We need the fixed axle that carries one front load wheel of a driverless warehouse truck. It stands out from a 20 mm steel plate with a 56 mm bore. Measure everything from the plate's inner face, which lies flat against a rail, so nothing may stick out there.

The wheel turns on two ball bearings, 50 mm bore and 20 mm wide, with inner rings at 35 to 55 mm and 95 to 115 mm and a loose spacer between them. The rings stand still and are clamped from outside by a 58 mm washer with an M12 × 25 screw; the washer is 5 mm thick. The mouth of the wheel hub is open to 90 mm diameter.

Wheel load is 30 kN upward at 75 mm, floor joints included. The axle stays in the plate for the truck's life. Dry indoor use. 240 a year.

The axle doesn't turn, so the load always bends it the same way, and plain S355 bar is enough. At the inner bearing's shoulder the lever is 40 mm: 30 kN × 40 / 12,280 mm³ = 98 MPa on the 50 mm seat.

It is turned from bar and welded into the plate. A 55.8 mm spigot enters the 56 mm bore and stops 1 mm short of the inner face, clear of the rail. A 62 mm collar, from 20 to 35 mm, seats on the plate on one side and sets the first bearing on the other.

The seat is 50.01 mm, a light press for rings that stand still. It ends at 114.5 mm, half a millimetre inside the outer ring's face, so the washer clamps rings and spacer and not the axle's end. The end is chamfered 1 mm to start the bearings and tapped M12, 24 mm deep. The seats are masked when the chassis is painted.

The model, in CadQuery:

```python
"""Stub axle."""

import cadquery as cq

PITCH = {3: 0.5, 4: 0.7, 5: 0.8, 6: 1, 8: 1.25, 10: 1.5, 12: 1.75, 16: 2, 20: 2.5}
LEG_X = 515
HUB_T = 20
LOAD_BEARING, LOAD_BEARING_X = (50, 90, 20), (550, 610)  # 6210-2RS


def turned(profile):
    """The half section (radius, z) of a round piece."""
    return cq.Workplane("XZ").polyline(profile).close()


def tapped(d, depth):
    """Blind threads, drilled three pitches deeper."""
    pitch = PITCH[d]
    core, floor = round(d - pitch + 0.01, 1) / 2, -depth - 3 * pitch
    profile = [(0, 1), (d / 2, 1), (d / 2, -depth), (core, -depth), (core, floor), (0, floor - 0.6 * core)]
    return turned(profile).revolve(360, (0, 0), (0, 1))


seat, collar, end = LOAD_BEARING[0] / 2 + 0.005, LOAD_BEARING_X[0] - LEG_X, LOAD_BEARING_X[1] + LOAD_BEARING[2] - LEG_X - 0.5

result = (
    turned([(0, 1), (26.9, 1), (27.9, 2), (27.9, HUB_T), (31, HUB_T), (31, collar), (seat, collar), (seat, end - 1), (seat - 1, end), (0, end)])
    .revolve(360, (0, 0), (0, 1))
    .cut(tapped(12, 24).translate((0, 0, end)))
)
```
